Cooling water enters and leaves a servo motor through this plate on top of its housing, at 5 l/min and up to 2.5 bar; 1,000 are made a year. From the middle of its seat, two ports lie at ±42.5 mm, each for a G3/8 coupling with a 12 mm stud on a bonded washer 2.0 thick and 23.8 across. Under each port the housing has a 20.5 well, 5 deep, widened to 23.1 for the first 4 with a lead-in cone over the top 1.5, for an O-ring of 1.78 cord; its four M4 threads are at ±34.5 along the line of the ports and ±14 across.

The stud reaches 10 mm past its washer, more thread than a thin plate has. A plate 6 mm thick therefore gets a 4.5 mm boss under each port, which drops into the housing's well and makes 10.5 mm of thread without standing higher. It is milled from 6061-T6 flat bar.

The boss is 20.3 mm across, so the O-ring has 1.4 mm between it and the 23.1 mm seat and is squeezed 21 %. A collar of 22.8 mm, 1.5 mm deep at the root of the boss, keeps the ring below the lead-in cone, where it would lose that squeeze.

At 2.5 bar each port lifts the plate with about 105 N, which is light work for four M4 screws. Their heads are sunk flush, 16.1 mm from the port's centre, and the counterbores just clear the bonded washer. At 112 x 40 mm the plate reaches past the washers and screw heads on every side.

CAD program (CadQuery, mm):

```python
"""Port plate."""

import cadquery as cq

CLEARANCE = {2.5: 2.7, 3: 3.4, 4: 4.5, 5: 5.5, 6: 6.6, 8: 9, 10: 11}
COUNTERBORE = {4: 8, 5: 10, 6: 11}
GLAND_DEPTH = 1.4
PORT_SPACING = 85
PLATE_WIDTH, PLATE_SCREW, PLATE_EDGE = 40, 14, 0.4
PORT_PLATE = 112
PORT_THICK = 6
PORT_SCREW = 34.5
PORT_GRIP = 2
PORT_BOSS = (20.3, 4.5)
PORT_RING = PORT_BOSS[0] + GLAND_DEPTH
PORT_RING_SEAT = PORT_RING + GLAND_DEPTH
PORT_LEAD = 1.5
PORT_COLLAR = PORT_RING_SEAT - 0.3  # at the boss's root, it keeps the ring below the lead-in
G38 = 16.66


def corners_of(x, y):
    return [(x, y), (-x, y), (-x, -y), (x, -y)]


PORTS = [(-PORT_SPACING / 2, 0), (PORT_SPACING / 2, 0)]

plate = (
    cq.Workplane("XY")
    .box(PORT_PLATE, PLATE_WIDTH, PORT_THICK, centered=(True, True, False))
    .faces(">Z")
    .edges()
    .chamfer(PLATE_EDGE)
)

collars = cq.Workplane("XY").pushPoints(PORTS).circle(PORT_COLLAR / 2).extrude(-PORT_LEAD)
bosses = cq.Workplane("XY").pushPoints(PORTS).circle(PORT_BOSS[0] / 2).extrude(-PORT_BOSS[1])

plate = (
    plate.union(collars)
    .union(bosses)
    .faces("<Z")
    .edges()
    .chamfer(PLATE_EDGE)
    .faces(">Z")
    .workplane(origin=(0, 0, PORT_THICK))
    .pushPoints(PORTS)
    .hole(G38)
    .faces(">Z")
    .workplane(origin=(0, 0, PORT_THICK))
    .pushPoints(corners_of(PORT_SCREW, PLATE_SCREW))
    .cboreHole(CLEARANCE[4], COUNTERBORE[4], PORT_THICK - PORT_GRIP)
)

result = plate
```
